A servo motor's shaft, running at 3,300 rpm. Stations in mm from the mounting face, plus toward the tip.

- Output: 16 k6, tip at +40, a 5 × 5 × 25 key, M5 centre thread. The customer's hub must stop before the seal's lip, which ends at +1.4.
- Seal: runs on 17 mm diameter, its edge at +0.4, with oil outside.
- Front bearing: bore 20, from −8 to −22, fixed both ways. Rear bearing: bore 15, from −97.5 to −108.5.
- Rotor core: bore 22.1, from −36.5 to −87.5, with a key tab 3.94 wide that stands 1.2 in. A 4 mm balance ring, bore 22, is pressed on at each end of it.
- Encoder: a 1:3 taper, 9.25 at its wide end, entering at −113.5, drawn in by an M4 screw.

Loads: 500 N across at +20, 150 N inward at the tip, 9.8 N m. 12,000 a year.

Every seat is round and on one axis, so the shaft is turned from C45 bar and ground between centres. C45 also lets the seal's track be hardened where the lip runs.

The diameters step down both ways from a 26 mm collar, so everything slides on from its own end. The collar stops the front bearing on one side and the front balance ring on the other. A circlip groove at the bearing's front face holds it the other way.

The 17 mm track ends in a square shoulder at +2.9, where a hub stops 1.5 mm before the lip. An undercut 15.6 mm across lets the grinding wheel run out there. Bending peaks at the rear end of the track, at −5.2: 500 N × 25.2 mm/482 mm³ = 26 MPa, low for C45.

The keyway is 3 mm deep and open at the tip, with a sloping inner end. A slot 4 mm wide and 1.4 mm deep keys the core. The encoder's cone and its M4 thread share the rear end.

The model, in FreeCAD:

```python
"""Shaft."""

import math
import FreeCAD as App
import Part
from FreeCAD import Vector

LEAD_IN = 0.5
PILOT_H = 2.9
FRONT_BEARING, FRONT_BEARING_Z = (20, 47, 14, 28.6), -8  # 6204, locating
REAR_BEARING, REAR_BEARING_Z = (15, 35, 11, 21.4), -97.5  # 6202, sliding
BEARING_GRIP = 0.01
SHAFT_CLIP_GROOVE = 19
SHAFT_CLIP_SLOT = 1.3
SEAL_TRACK_D = 17
SHAFT_D, SHAFT_OUT, SHAFT_CHAMFER = 16, 40, 0.8
SHOULDER_Z, UNDERCUT_D, UNDERCUT_W = PILOT_H, 15.6, 2  # a hub stops on the square shoulder, level with the pilot and ahead of the seal
KEY_W = 5
KEY_GRIP = 0.03
KEYWAY_DEEP = 3
KEYWAY_L = 28
RUN_OUT_W, RUN_OUT_ANGLE = 4.763, 42  # the keyway's end slopes up to the surface
CENTRE_D, END_THREAD_DEEP, END_DRILL_DEEP = 6.4, 12.5, 17
FRONT_SEAT_Z, COLLAR_D, REAR_SHOULDER_D, STUB_D, SHAFT_REAR_Z = -5.2, 26, 19.2, 14, -113.5
BALANCE_BORE, BALANCE_GRIP = 22, 0.04  # reamed H7 on a ground seat
CORE_SEAT_D = BALANCE_BORE + BALANCE_GRIP
TAPER_D, TAPER_L, TAPER = 9.25, 9, 1 / 3  # the encoder's 1:3 cone
TAPER_THREAD_DEEP, TAPER_DRILL_DEEP = 19, 23
SPLINE_W, SPLINE_DEEP = 4, 1.4  # the slot that keys the rotor core
STACK = 51
STACK_Z = -36.5
STACK_REAR_Z = STACK_Z - STACK
BALANCE_T = 4
COLLAR_Z = STACK_Z + BALANCE_T
CORE_SEAT_Z = STACK_REAR_Z - BALANCE_T - 1


def polar(r, angle):
    return r * math.cos(math.radians(angle)), r * math.sin(math.radians(angle))


def section(corners):
    """Half a section of a round piece, through (radius, z)."""
    points = [Vector(r, 0, z) for r, z in corners]
    return Part.Face(Part.makePolygon(points + points[:1]))


def turned(face):
    """The round piece that a half section makes about the Z axis."""
    return face.revolve(Vector(0, 0, 0), Vector(0, 0, 1), 360)


def slot(y, low, high, width):
    """A flat face with round ends, from z = low to z = high, square to the Y axis."""
    r = width / 2
    a, b = Vector(-r, y, low + r), Vector(-r, y, high - r)
    c, d = Vector(r, y, high - r), Vector(r, y, low + r)
    return Part.Face(Part.Wire([
        Part.LineSegment(a, b).toShape(),
        Part.Arc(b, Vector(0, y, high), c).toShape(),
        Part.LineSegment(c, d).toShape(),
        Part.Arc(d, Vector(0, y, low), a).toShape(),
    ]))


def lean(depth, angle):
    return depth * math.tan(math.radians(angle))


def tapped_hole(d, pitch, deep, drilled):
    """Half a section of a blind tapped hole that runs down from z = 0."""
    core = (d - pitch) / 2
    return section([(0, 0), (d / 2, 0), (d / 2, -deep), (core, -deep), (core, -drilled), (0, -drilled - lean(core, 31))])


def shaft_front():
    """(radius, z) from the tip to the collar."""
    seat = (FRONT_BEARING[0] + BEARING_GRIP) / 2
    return [(SHAFT_D / 2 - SHAFT_CHAMFER, SHAFT_OUT), (SHAFT_D / 2, SHAFT_OUT - SHAFT_CHAMFER), (SHAFT_D / 2, SHOULDER_Z),
            (SEAL_TRACK_D / 2 - 0.1, SHOULDER_Z), (SEAL_TRACK_D / 2, SHOULDER_Z - 0.3),
            (SEAL_TRACK_D / 2, FRONT_SEAT_Z), (seat - 0.3, FRONT_SEAT_Z), (seat, FRONT_SEAT_Z - 0.3), (seat, FRONT_BEARING_Z - FRONT_BEARING[2]),
            (COLLAR_D / 2 - 0.3, FRONT_BEARING_Z - FRONT_BEARING[2]), (COLLAR_D / 2, FRONT_BEARING_Z - FRONT_BEARING[2] - 0.3)]


def shaft_rear():
    """(radius, z) from the rear end to the collar."""
    seat, core, seat_end = (REAR_BEARING[0] + BEARING_GRIP) / 2, CORE_SEAT_D / 2, REAR_BEARING_Z - REAR_BEARING[2] - 1
    return [(STUB_D / 2 - LEAD_IN, SHAFT_REAR_Z), (STUB_D / 2, SHAFT_REAR_Z + LEAD_IN), (STUB_D / 2, seat_end - 1), (seat, seat_end),
            (seat, REAR_BEARING_Z), (REAR_SHOULDER_D / 2, REAR_BEARING_Z), (REAR_SHOULDER_D / 2, CORE_SEAT_Z), (core - LEAD_IN, CORE_SEAT_Z),
            (core, CORE_SEAT_Z + 1), (core, COLLAR_Z), (COLLAR_D / 2, COLLAR_Z)]


KEYWAYS = [(SHAFT_D, KEYWAY_DEEP, KEY_W - KEY_GRIP, SHAFT_OUT + KEY_W, SHAFT_OUT - KEYWAY_L),
           (CORE_SEAT_D, SPLINE_DEEP, SPLINE_W, CORE_SEAT_Z - SPLINE_W, STACK_Z + SPLINE_W / 2 + 0.5)]
SHAFT_GROOVES = [(SHOULDER_Z, UNDERCUT_D, UNDERCUT_W), (FRONT_BEARING_Z, SHAFT_CLIP_GROOVE, SHAFT_CLIP_SLOT)]  # from where, diameter, width
RUN_OUT_Z = SHAFT_OUT - KEYWAY_L + KEY_W / 2

small = (TAPER_D - TAPER * TAPER_L) / 2
shaft = turned(section([(0, SHAFT_OUT), *shaft_front(), *shaft_rear()[::-1], (0, SHAFT_REAR_Z)]))
for z, d, width in SHAFT_GROOVES:
    ring = Part.makeCylinder(COLLAR_D / 2, width, Vector(0, 0, z)).cut(Part.makeCylinder(d / 2, width, Vector(0, 0, z)))
    shaft = shaft.cut(ring)
shaft = shaft.removeSplitter()

centre_hole = turned(tapped_hole(5, 0.8, END_THREAD_DEEP, END_DRILL_DEEP))
shaft = shaft.cut(centre_hole.translated(Vector(0, 0, SHAFT_OUT)))
centre_deep = lean(CENTRE_D / 2, 60)
shaft = shaft.cut(Part.makeCone(0, CENTRE_D / 2, centre_deep, Vector(0, 0, SHAFT_OUT - centre_deep)))

screw_hole = turned(tapped_hole(4, 0.7, TAPER_THREAD_DEEP, TAPER_DRILL_DEEP))
screw_hole.Placement = App.Placement(Vector(0, 0, SHAFT_REAR_Z), App.Rotation(Vector(1, 0, 0), 180))
shaft = shaft.cut(screw_hole)
shaft = shaft.cut(Part.makeCone(TAPER_D / 2, small, TAPER_L, Vector(0, 0, SHAFT_REAR_Z)))

for d, deep, width, start, end in KEYWAYS:
    keyway = slot(d / 2 - deep, min(start, end), max(start, end), width)
    shaft = shaft.cut(keyway.extrude(Vector(0, deep + 0.1, 0)))
run_out = slot(SHAFT_D / 2 - KEYWAY_DEEP, RUN_OUT_Z - RUN_OUT_W / 2, RUN_OUT_Z + KEY_W + RUN_OUT_W / 2, RUN_OUT_W)
shaft = shaft.cut(run_out.extrude(Vector(0, *polar(KEY_W, RUN_OUT_ANGLE - 90))))

result = shaft
Part.show(result)
```
